The lifting handles of an underwater vehicle have nylon feet, which creep if a screw squeezes them. This part stands between screw and foot.
- Screw: M5 button head, Ø9.5, tightened to about 3 kN.
- Below: a metal face, at its smallest Ø9, with the thread in or below it. At six of a vehicle's eight sleeves it is the painted aluminium hull, at two a stainless insert.
- Foot: 6.5 thick at the screw, with a Ø8.6 hole. Above the hole is a well with a flat floor of Ø13.
- The screw's preload must go straight into the metal below. The foot must still be held down against a lift of 1,050 N per handle, shared by four screws. On the front handle, the worse of the two, the grip's middle is 22 from one pair of screws and 70 from the other.
- Always wet with salt water, next to stainless screws.
- 160 a year.

A flanged tube does both jobs. The tube, Ø8 with a 5.5 bore, stands on the metal and carries the preload: 3,000 N on 26.5 mm² is 113 MPa, which 316 bears. The same steel as the screws gives no galvanic pair between them. With the aluminium hull it does make one, so the tube's end is set in barrier paste, which keeps salt water out where the tube breaks the paint.

The flange's underside is 6.5 above the foot of the tube, the nylon's nominal thickness, so at these sizes it touches without squeezing. But a foot only 0.1 too thick would take about 2 kN of the preload before the tube meets the metal, and creep. So each sleeve is tried in its foot before fitting: the tube must come through flush or up to 0.2 proud, and where it stays short, the well's floor is cut down. At Ø13 it fills the flat floor of the well. A lift at the middle of the front grip puts 70 / 92 of the 1,050 N on the nearer pair of screws. That is 400 N on each flange, or 5.4 MPa on the nylon, which bears it. It is 2 thick.

The sleeve is turned and drilled in one chucking, parted off, faced and passivated.

CAD program (build123d, mm):

```python
"""Handle sleeve."""

from build123d import *

CLEARANCE = {3: 3.4, 4: 4.5, 5: 5.5, 6: 6.6}  # ISO 273 medium
HANDLE_SEAT = 6.5
LIMITER_D, LIMITER_FLANGE_D, LIMITER_FLANGE_T = 8, 13, 2
LIMITER_TOP = HANDLE_SEAT + LIMITER_FLANGE_T
LIMITER_OUTSIDE = [(0, LIMITER_D / 2), (HANDLE_SEAT, LIMITER_D / 2), (HANDLE_SEAT, LIMITER_FLANGE_D / 2), (LIMITER_TOP, LIMITER_FLANGE_D / 2)]


def turn(outside, inside=None, axis=Axis.X, mode=Mode.ADD):
    """Revolves two profiles of (place along the axis, radius[, radius of the arc that ends there])."""
    inside = inside or [(outside[0][0], 0), (outside[-1][0], 0)]
    points = [*outside, *reversed(inside), outside[0]]
    with BuildSketch(Plane.XY if axis == Axis.X else Plane.ZX) as half:
        with BuildLine():
            for start, end in zip(points, points[1:]):
                if len(end) > 2:
                    RadiusArc(start[:2], end[:2], end[2])
                else:
                    Line(start[:2], end)
        make_face()
    revolve(half.sketch, axis, mode=mode)


def plain_bore(outside, d):
    return [(outside[0][0], d / 2), (outside[-1][0], d / 2)]


with BuildPart() as sleeve:
    turn(LIMITER_OUTSIDE, plain_bore(LIMITER_OUTSIDE, CLEARANCE[5]), Axis.Z)

result = sleeve.part
```
